Design the moving panel at the trailing edge of a drone's rear wing; two of them sit in line on each side, so 160 are needed a year. Each turns ±20° with an 8 mm aluminium tube that is its hinge axis, and must transmit up to 0.5 N m to it at 50 m/s. Between its neighbours along the tube there is at least 434.5 mm. The tube runs in closed eyes on the wing's ribs, and the wing's bonded skins end the bay 4 mm beyond each end of the tube. The wing's fixed wall stands 8 mm ahead of the axis, and the wing's trailing edge lies 38 mm behind it. The panel must come off again without breaking a glue joint, and its fit has to survive temperature swings of 40 °C in sun, frost and rain.

The section is the same along the whole length, so I extrude it in polycarbonate and saw it to 433 mm. One die serves every panel.

The nose is round about the axis with a radius of 7 mm, which leaves more than 1 mm to the fixed wall at any angle. Flat sides run from it to an edge 1.2 mm thick, 38 mm behind the axis. A tapered hollow leaves walls of about 1 mm. The tube's bore is 8.3 mm, so the panel slides on easily. With a bore closed all round, it couldn't come off once the skins are bonded: the tube meets the skin after about 4 mm, long before it leaves its eyes. So a slot 8.3 mm wide opens the nose ahead of the bore along the whole length. The panel goes on and off from behind with the tube in place, and the pins hold it above and below the tube.

Two 3 mm pins pass through nose and tube, in holes reamed to 2.98 mm, and carry the torque without glue. They sit only 20 mm either side of the middle. Polycarbonate grows by about 0.07 mm per metre and degree, so each half lengthens by 0.6 mm over 40 °C. Pinned at its middle, the panel can do so freely. Paint keeps the sun off.

The part in build123d (millimetres):

```python
"""Aileron: x aft from the hinge axis, y up, z along the axis from one end. The pins' holes run along y, so AHEAD points down here."""

import math
from functools import cache
from build123d import *

EDGE_LAND = 0.6  # half the thickness of a trailing edge
FLAP_NOSE, FLAP_CHORD = 7, 38  # nose radius, and hinge to trailing edge
UP, DOWN, LEFT, RIGHT, AFT, AHEAD = (Vector(v) for v in ((0, 0, 1), (0, 0, -1), (1, 0, 0), (-1, 0, 0), (0, 1, 0), (0, -1, 0)))


def sin(degrees):
    return math.sin(math.radians(degrees))


def cos(degrees):
    return math.cos(math.radians(degrees))


def toward(at, way):
    """A place whose z points that way."""
    return Plane(at, z_dir=way).location


def drilled(part, holes):
    """holes: (where the drill starts, with z along its way; diameter; depth)."""
    with BuildPart() as piece:
        add(part)
        if holes:
            add([Solid.make_cylinder(d / 2, depth, Plane(place)) for place, d, depth in holes], mode=Mode.SUBTRACT)
    return piece.part


PANELS = {"front": [("Inner elevator", 15.8, 481.4), ("Outer elevator", 586.8, 617.4)], "rear": [("Aileron", 15.8, 433), ("Aileron", 456.2, 433)], "fin": [("Rudder", 15.6, 303.8)]}
FLAP_BORE = 8.3
FLAP_PINS = (-20, 20)
FLAP_PIN_HOLE = 2.98


def flap_holes(length, start=0):
    return [(toward((0, FLAP_NOSE + 1, start + length / 2 + z), AHEAD), FLAP_PIN_HOLE, 2 * FLAP_NOSE + 5) for z in FLAP_PINS]


def flap_outline():
    with BuildSketch() as outline:
        with BuildLine():
            lean = math.degrees(math.asin((FLAP_NOSE - EDGE_LAND) / FLAP_CHORD))
            nose = ThreePointArc((FLAP_NOSE * sin(lean), FLAP_NOSE * cos(lean)), (-FLAP_NOSE, 0), (FLAP_NOSE * sin(lean), -FLAP_NOSE * cos(lean)))
            Polyline(nose @ 0, (FLAP_CHORD, EDGE_LAND), (FLAP_CHORD, -EDGE_LAND), nose @ 1)
        make_face()
    return outline.sketch


def flap_voids():
    with BuildSketch() as voids:
        SlotCenterPoint((-FLAP_NOSE, 0), (0, 0), FLAP_BORE)  # the bore is open ahead, so that the panel goes on and off with the tube in place
        Polygon((6, -5), (28, -1.3), (28, 1.3), (6, 5), align=None)
    return voids.sketch


def flap(length):
    with BuildPart() as panel:
        with BuildSketch():
            add(flap_outline())
            add(flap_voids(), mode=Mode.SUBTRACT)
        extrude(amount=length)
    return drilled(panel.part, flap_holes(length))


@cache
def make_aileron():
    return flap(PANELS["rear"][0][2])


result = make_aileron()
```
